Two equal upright plates stand across a small vehicle's frame, ahead of and behind the front axle. They hold the suspension pivots; the rear one also holds the steering gear. 200 a year, exposed to road spray.

Positions are sideways from the centreline and up from the floor, in mm:
- Frame rails above: underside at 420, outer faces at ±195.
- M10 pivot bolts at ±130, at heights 140 and 314. Up to 2.9 kN at each lower one, in the plate's plane. Braking also pushes the lower wishbone on each side fore or aft with about 1.8 kN, square to the plates.
- Two 30 mm square tubes pass through at ±80, height 165.
- Steering shaft at 0, height 212.5, with a 30 mm hub round it.
- Rack housing: M6 screws at ±48, heights 192.5 and 214.5. Gear motor: M6 at ±63, same heights, 50 N m.
- Cables cross within ±83, between heights 321 and 382.
- Nothing lower than 105.

All loads but the braking thrust lie in the plate's plane, so a flat laser-cut plate of 6 mm S355 does the work. At a lower pivot, 2.9 kN on a 10 mm bolt gives 2,900 / (10 x 6) = 48 MPa of bearing pressure, and 16.5 mm of metal remains to the nearest edge. The braking thrust bends the plate beside the square tube, to which it is welded. Even if one plate takes all 1.8 kN, 35 mm from the tube's side, a strip 57 mm wide sees 1,800 x 35 / (57 x 6² / 6) = 184 MPa, about half of the steel's 355 MPa.

The outline is 304 wide at the pivots and flares to 378 under the rails. That is 6 mm short of their outer faces on each side, which leaves a ledge for the weld. The lower edge is at 118.

The square openings locate the plate on the tubes before welding. They are 31 mm, with 3 mm corners: a 30 mm tube to EN 10219 may measure 30.5 mm, and then it wouldn't slide through a closer opening of 30.4 mm. A 37 mm hole clears the shaft's hub. The rack housing gets 6.6 mm clearance holes. The gear motor's four M6 threads are cut in the plate itself; 50 N m loads each by only about 200 N.

The cable window is 190 x 90 with 30 mm corners, which leaves room for an edge trim and a 30 mm band below the rails.

The part in FreeCAD (millimetres):

```python
"""Front bulkhead, drawn lying flat: x runs sideways from the centreline, y up from the floor."""

import math

import FreeCAD as App
import Part
from FreeCAD import Vector

BOTH = (1, -1)  # left, right
CLEAR = {3: 3.4, 4: 4.5, 5: 5.5, 6: 6.6, 8: 9, 10: 11, 12: 13}  # clearance holes by thread
AXLE_Z = 222
DECK_Z = 480
TUBE, SQUARE = (40, 60, 3), (30, 30, 2)
RAIL_X = 175
FRAME_Z = DECK_Z - TUBE[1]
PLATE_T = 6
ARM_T = 10
KEEL_X, KEEL_Z = 80, 165
PIVOT_X = 130
UPRIGHT = (64, 100, 40)
STUD_NECK = 32
LOWER_Z, UPPER_Z, RACK_Z = AXLE_Z - UPRIGHT[1] / 2 - STUD_NECK, AXLE_Z + UPRIGHT[1] / 2 + ARM_T + STUD_NECK, AXLE_Z + UPRIGHT[1] / 2 - STUD_NECK
MODULE = 2
TEETH = 18
RACK_PITCH_LINE = 9.5
CASE_SCREWS, MOTOR_SCREWS = ([(s * x, z) for s in BOTH for z in (-20, 2)] for x in (48, 63))
PINION_Z = RACK_Z - RACK_PITCH_LINE - MODULE * TEETH / 2


def outline(points, radius=0):
    """A polygon; a third number gives a corner its own radius."""
    corners = [Vector(p[0], p[1], 0) for p in points]
    runs = []  # per corner: one sharp point, or start, middle and end of its arc
    for i, p in enumerate(corners):
        r = points[i][2] if len(points[i]) > 2 else radius
        if not r:
            runs.append([p])
            continue
        back = (corners[i - 1] - p).normalize()
        ahead = (corners[(i + 1) % len(corners)] - p).normalize()
        half = back.getAngle(ahead) / 2
        inward = (back + ahead).normalize()
        setback = r / math.tan(half)
        runs.append([p + back * setback, p + inward * (r / math.sin(half) - r), p + ahead * setback])
    edges = []
    for i, run in enumerate(runs):
        if len(run) == 3:
            edges.append(Part.Arc(*run).toShape())
        edges.append(Part.LineSegment(run[-1], runs[(i + 1) % len(runs)][0]).toShape())
    return Part.Face(Part.Wire(edges))


def rounded_rectangle(width, height, radius, x, y):
    """A rectangle with rounded corners, centred on x, y."""
    w, h = width / 2, height / 2
    return outline([(x - w, y - h), (x + w, y - h), (x + w, y + h), (x - w, y + h)], radius)


def holes(d, points, start=-20, end=20):
    """Round holes at points, between two depths."""
    return [Part.makeCylinder(d / 2, end - start, Vector(x, y, start)) for x, y in points]


RAIL_OUT = RAIL_X + TUBE[0] / 2
WINDOW, WINDOW_Z = (190, 90, 30), 345  # the cable way through the front bulkheads

edge, low = PIVOT_X + 22, LOWER_Z - 22
up = Vector(0, 0, PLATE_T)
bulkhead = outline([(-edge, low, 20), (edge, low, 20), (edge, UPPER_Z + 20, 40), (RAIL_OUT - 6, FRAME_Z - 20, 10), (RAIL_OUT - 6, FRAME_Z), (6 - RAIL_OUT, FRAME_Z), (6 - RAIL_OUT, FRAME_Z - 20, 10), (-edge, UPPER_Z + 20, 40)]).extrude(up)

tools = [rounded_rectangle(SQUARE[0] + 1, SQUARE[1] + 1, 3, s * KEEL_X, KEEL_Z).extrude(up) for s in BOTH]  # the tube may measure 30.5
tools.append(rounded_rectangle(*WINDOW, 0, WINDOW_Z).extrude(up))
tools += holes(CLEAR[10], [(s * PIVOT_X, z) for s in BOTH for z in (LOWER_Z, UPPER_Z)])
tools += holes(37, [(0, PINION_Z)])
tools += holes(CLEAR[6], [(x, PINION_Z + z) for x, z in CASE_SCREWS])
tools += holes(6, [(x, PINION_Z + z) for x, z in MOTOR_SCREWS])

result = bulkhead.cut(tools)
Part.show(result)
```
